A welding robot stands on a pedestal, and the pedestal on a low platform. This part is the platform's deck.

- Datum: centre of the deck, x and y along its sides.
- Above: the pedestal's foot, 500 x 500 x 15, with four 18 mm holes at x, y = ±215 for M16 screws and 3 mm washers. It is mounted from above; nobody can reach underneath.
- Below, welded on: four legs of 100 mm square hollow section centred at x, y = ±425, and two beams 100 wide and 960 long along x, centred at y = ±125.
- Load from the robot: about 4 kN m of tilting moment at the foot, and in a crash about 5.5 kN m of twist about the vertical.
- Room: 1,100 x 1,100.
- People step on it and touch its edges. Dry hall, spatter.
- 300 a year.

The deck has to hold four screws without nuts and give the legs and beams something to be welded to. A flat plate of S235 does both: it welds well, and laser cutting needs no tool.

It is 1,000 x 1,000, which leaves 25 outside the legs' outer faces for the weld. The thickness of 20 comes from the threads. An M16 x 35 screw passes 3 of washer and 15 of foot, and still has 17 in the plate, about one diameter. The tilting moment pulls each of two screws with 4,000 / (2 × 0.43) = 4.7 kN, or 30 MPa in an M16.

The four threads go right through, so they are easy to tap in a drilling jig and hold no water. They lie 40 outside the beams' edges, so no screw meets a beam. The corners have a radius of 5, and the outline is broken by 0.3 on both faces for hands and shoes.

The part in FreeCAD (millimetres):

```python
"""Platform plate."""

import FreeCAD as App
import Part
from FreeCAD import Vector

BRUSHED_BREAK = 0.3
PLATFORM = 1000
PLATFORM_T = 20
FOOT_BOLTS = 430


def grid(us, vs):
    return [(u, v) for u in us for v in vs]


def both(half, middle=0):
    return middle - half, middle + half


def square(side):
    return grid(both(side / 2), both(side / 2))


def brushed(blank, thickness):
    """A laser-cut blank, flat or bent, with the edges of its outline broken on both faces, but for those of its bend reliefs."""
    edges = [e for e in blank.Edges if e.Length > 4 and abs(e.Length - thickness) > 0.001]
    return blank.makeChamfer(BRUSHED_BREAK, edges)


def platform_plate_blank():
    box = Part.makeBox(PLATFORM, PLATFORM, PLATFORM_T, Vector(-PLATFORM / 2, -PLATFORM / 2, 0))
    corners = [e for e in box.Edges if abs(e.BoundBox.ZLength - PLATFORM_T) < 0.001]
    return box.makeFillet(5, corners)


plate = brushed(platform_plate_blank(), PLATFORM_T)
holes = [Part.makeCylinder(16 / 2, PLATFORM_T, Vector(x, y, 0)) for x, y in square(FOOT_BOLTS)]

result = plate.cut(holes)
Part.show(result)
```
